A servo reads its output angle with a potentiometer, and this small link turns the potentiometer's shaft with the output gear, without any lost motion. It sits in a slot in the gear's underside, 5.2 mm long, 3.5 mm wide with round ends, and 2.8 mm deep. The potentiometer's shaft enters from below on the same axis and reaches 2.3 mm above the slot's mouth. It is 3 mm across, with two flats that leave 1.6 mm between them. It has 0.02 mm of play all round in its bearing, which is 4.5 mm long and ends 8.25 mm below the slot's mouth. The two axes may be slightly out of line, and the potentiometer must not be forced sideways. The link carries only the potentiometer's drag, over 105° each way. 12,000 are needed a year.

Zero play on both sides means two press fits, so the part has to give a little. Acetal does, and it creeps little for a plastic. Injection moulding makes the small internal ribs at no extra cost.

- Outside it is 0.08 mm larger than the slot, with a 0.3 mm chamfer on the end that goes in first.
- Inside, four ribs of 0.3 mm radius leave 1.52 mm for the 1.6 mm flats, which is 0.08 mm tight as moulded. Pressed into its slot, the link closes inside by about as much as it is squeezed outside, so the grip grows to about 0.16 mm. The faces beside the ribs are then still 1.72 mm apart and clear the flats. Narrow ribs yield where full faces would need much more force.
- The way through is 3.3 mm long for a 3 mm shaft. This leaves 0.15 mm at each end, or about 0.11 mm once the link is pressed in, so the shaft can lie off centre along its flats. Across the flats the ribs hold it, and there only its own play takes up the offset: 0.02 + 8.25 × 0.04 / 4.5 = 0.09 mm each way at the slot's mouth. Axes further out of line than that would force the potentiometer sideways.
- The mouth widens to 2.1 mm to guide the shaft in blind.

The part in build123d (millimetres):

```python
"""Coupler. The way through it is longer than the shaft is wide, so that the shaft can lie off centre along its flats."""

from build123d import *

lead_in = 0.3
key_l, key_w, key_depth, key_press = 5.2, 3.5, 2.8, 0.08
blade_t = 1.6
blade_grip = 0.08
way_l, way_w, grip_rib_r, grip_rib_x = 3.3, 1.8, 0.3, 0.85


def level(z):
    return Plane.XY.offset(z)


with BuildPart() as coupler:
    with BuildSketch():
        SlotOverall(key_l + key_press, key_w + key_press)
    extrude(amount=key_depth)
    chamfer(coupler.edges().group_by(Axis.Z)[-1], lead_in)
    with BuildSketch():
        RectangleRounded(way_l, way_w, 0.4)
        with GridLocations(2 * grip_rib_x, blade_t - blade_grip + 2 * grip_rib_r, 2, 2):
            Circle(grip_rib_r, mode=Mode.SUBTRACT)
    extrude(amount=key_depth, mode=Mode.SUBTRACT)
    # Lead-in for the shaft
    for z, wider in ((0, lead_in / 2), (2 * lead_in, -lead_in)):
        with BuildSketch(level(z)):
            RectangleRounded(way_l + 2 * wider, way_w + 2 * wider, 0.4 + wider)
    loft(mode=Mode.SUBTRACT)

result = coupler.part
```
